In a small servo's gear train, this wheel takes the drive from an 8-tooth steel pinion at 3.75:1 and passes 0.058 N m at stall to a second steel pinion that it is fixed to. The driving pinion is module 0.3, 20 degrees, profile shift +0.5, 3.23 mm over its tips, on centres of 5.7 mm. The pinion that it's fixed to offers a stub 1.3 mm long and 2.84 mm across, with eight tooth gaps running through it, and enters from above. The housing is 9.85 mm wide at the wheel, which turns on its centre line. The next gear hangs 1.65 mm above the wheel's underside. Speed is about 375 rpm, in grease; 60,000 a year.

The ratio makes it 30 teeth. A profile shift of -0.5 cancels the pinion's, so the centres stay at 5.7 mm, and the 9.35 mm tip leaves 0.25 mm to each wall.

Stall puts 0.058 / 0.0045 = 13 N on the teeth. Over a 1.3 mm face, with a form factor near 0.3, that is about 110 MPa at the root: too much for a plastic wheel, comfortable for brass C360. The face matches the stub and leaves 0.35 mm under the gear above.

The bore is 2.8 mm, 0.04 tight on the stub. The stub's steel teeth bite into the softer brass, so the joint is keyed as well as pressed. A 0.1 mm chamfer on the bore's upper edge leads the stub in. The blank is turned from bar and hobbed on its bore, which keeps the teeth true to the fit.

The part in FreeCAD (millimetres):

```python
"""Third wheel."""

import math
import FreeCAD as App
import Part
from FreeCAD import Vector

MODULE = 0.3
WHEEL = (30, -0.5, 9.35, 0.01)
THIRD_FACE = 1.3
WHEEL_BORE = 2.8  # the stub teeth of its pinion bite into it
BREAK = 0.1


def tip_diameter(gear):
    return gear[2]


def tangent_arc(start, end, tangent):
    """Arc from start to end that leaves start along tangent."""
    chord = end - start
    along = Vector(tangent).normalize()
    across = Vector(chord).normalize()
    middle = start + (along + across) * (chord.Length / 2 / (1 + along.dot(across)))
    return Part.Arc(start, middle, end).toShape()


def tooth_gaps(gear):
    """Plan of all gaps of an involute gear, with the roots that the hob leaves; a tooth stands on +x."""
    teeth, shift, tip, backlash = gear
    alpha = math.radians(20)
    base = MODULE * teeth / 2 * math.cos(alpha)
    root = MODULE * (teeth / 2 - 1.25 + shift)
    rim = tip / 2 + MODULE / 10

    def flank(r, side):
        roll = math.acos(min(base / r, 1))
        tooth = (math.pi / 2 + 2 * shift * math.tan(alpha) - backlash / MODULE) / teeth + math.tan(alpha) - alpha - math.tan(roll) + roll
        half = math.pi / teeth - tooth
        return Vector(r * math.cos(half), side * r * math.sin(half), 0)

    land = MODULE * (math.pi / 4 - 1.25 * math.tan(alpha)) + backlash / 2
    flanks = []
    fillets = []
    for side in (-1, 1):
        curve = Part.BSplineCurve()
        curve.interpolate([flank(base + (rim - base) * k / 4, side) for k in range(5)])
        flanks.append(curve.toShape())
        fillets.append(tangent_arc(flank(base, side), Vector(root, side * land, 0), flank(base, side) * -1))
    bottom = Part.LineSegment(Vector(root, -land, 0), Vector(root, land, 0)).toShape()
    top = Part.Arc(flank(rim, -1), Vector(rim, 0, 0), flank(rim, 1)).toShape()
    gap = Part.Face(Part.Wire([flanks[0], fillets[0], bottom, fillets[1], flanks[1], top]))
    return [gap.rotated(Vector(0, 0, 0), Vector(0, 0, 1), (k + 0.5) * 360 / teeth) for k in range(teeth)]


gear = WHEEL
face = THIRD_FACE
bore = WHEEL_BORE

part = Part.makeCylinder(tip_diameter(gear) / 2, face)
part = part.cut(Part.makeCylinder(bore / 2, face))
bore_edge = [
    e for e in part.Edges
    if isinstance(e.Curve, Part.Circle)
    and abs(e.Curve.Radius - bore / 2) < 1e-6
    and abs(e.CenterOfMass.z - face) < 1e-6
]
part = part.makeChamfer(BREAK, bore_edge)
# turn the seam of the rim into a gap, so that every tooth tip is one face
part = part.rotated(Vector(0, 0, 0), Vector(0, 0, 1), 180 / gear[0])
part = part.cut([gap.extrude(Vector(0, 0, face)) for gap in tooth_gaps(gear)])

result = part
Part.show(result)
```
